Above the window of a sliding machine door we need an outer panel that also closes the joint to the roof. 150 a year.

x is from mid-width, s up the door's slope from the middle of the 3 mm joint below the door, whose lower edge is thus at s 1.5. The door leans back 7.6° from vertical and slides 400 mm up that slope.
- Door frame: flat, 2 mm behind the door's outer face, up to s 641. Its window ends at s 425. The panel is bonded to it.
- Side strips: flush with the panel; inner edges at x ±853 at s 449, leaning outward by 4.2° as they rise.
- Roof: level with the corner where the door's outer face would end, at s 688. The roof's front edge lies 45 mm behind that corner.
- The strips and the machine's end covers round this corner with a 35 mm radius.

Gas springs balance the door, so each kilogram too many costs the user about 10 N. Indoors, wiped clean.

One sheet runs up the door's face and curls back into a level lip, so the shut door continues the roof. The curl has the neighbours' 35 mm radius and turns 82.4°, which makes the lip horizontal on a door that leans 7.6°.

The lip ends 42 mm behind the corner, 3 mm from the roof. The door moves back only 0.13 mm for each millimetre it rises, so the 2 mm thick lip is above the roof's edge long before the gap closes.

Aluminium 2 mm thick gives about 1,720 x 269 x 2 mm x 2.68 g/cm³ = 2.5 kg; steel would add nearly 5 kg, or 47 N at the hand. It is laser-cut, bent in small steps on a press brake and powder coated; rolls thin enough for this curl would sag over 1.7 m.

The sides follow the strips with a 1 mm gap. The lower edge is at s 449, which leaves a band 192 mm high for the bond. Above the frame the sheet stands free, and the curl stiffens it.

CAD program (CadQuery, mm):

```python
"""Fascia."""

from math import cos, radians, sin, tan
import cadquery as cq

SEAM = 935
CORNER = 35
SKIN = 2
TOP = 1815
NOSE_Z = 1133
DOOR_LEAN = 7.6
SLOPE = (TOP - NOSE_Z) / cos(radians(DOOR_LEAN))
FASCIA = 449
STRIP_X = 820
STRIP_LEAN = 4.2
DOOR_FLANGE = 42


def polar(centre, radius, angle):
    return centre[0] + radius * cos(radians(angle)), centre[1] + radius * sin(radians(angle))


def mirrored(corners):
    """A symmetric outline from its right half."""
    return [*corners, *((-x, y) for x, y in reversed(corners))]


def strip_x(s):
    return STRIP_X + s * tan(radians(STRIP_LEAN))


corners = mirrored([(strip_x(s) - 1, s) for s in (FASCIA, 700)])

# The bend between the face and the door flange
bend = (SLOPE - CORNER * tan(radians((90 - DOOR_LEAN) / 2)), -CORNER)
middle = (90 + DOOR_LEAN) / 2
flange_end = polar((SLOPE, 0), DOOR_FLANGE, DOOR_LEAN - 90)

skin = (
    cq.Workplane("YZ")
    .moveTo(0, 0)
    .lineTo(*polar(bend, CORNER, 90))
    .threePointArc(polar(bend, CORNER, middle), polar(bend, CORNER, DOOR_LEAN))
    .lineTo(*flange_end)
    .lineTo(*polar(flange_end, SKIN, DOOR_LEAN + 180))
    .lineTo(*polar(bend, CORNER - SKIN, DOOR_LEAN))
    .threePointArc(polar(bend, CORNER - SKIN, middle), polar(bend, CORNER - SKIN, 90))
    .lineTo(0, -SKIN)
    .close()
    .extrude(SEAM, both=True)
)

# Trimmed to the lean of the side strips
trim = cq.Workplane("XY").workplane(offset=-60).polyline(corners).close().extrude(61)

result = skin.intersect(trim)
```
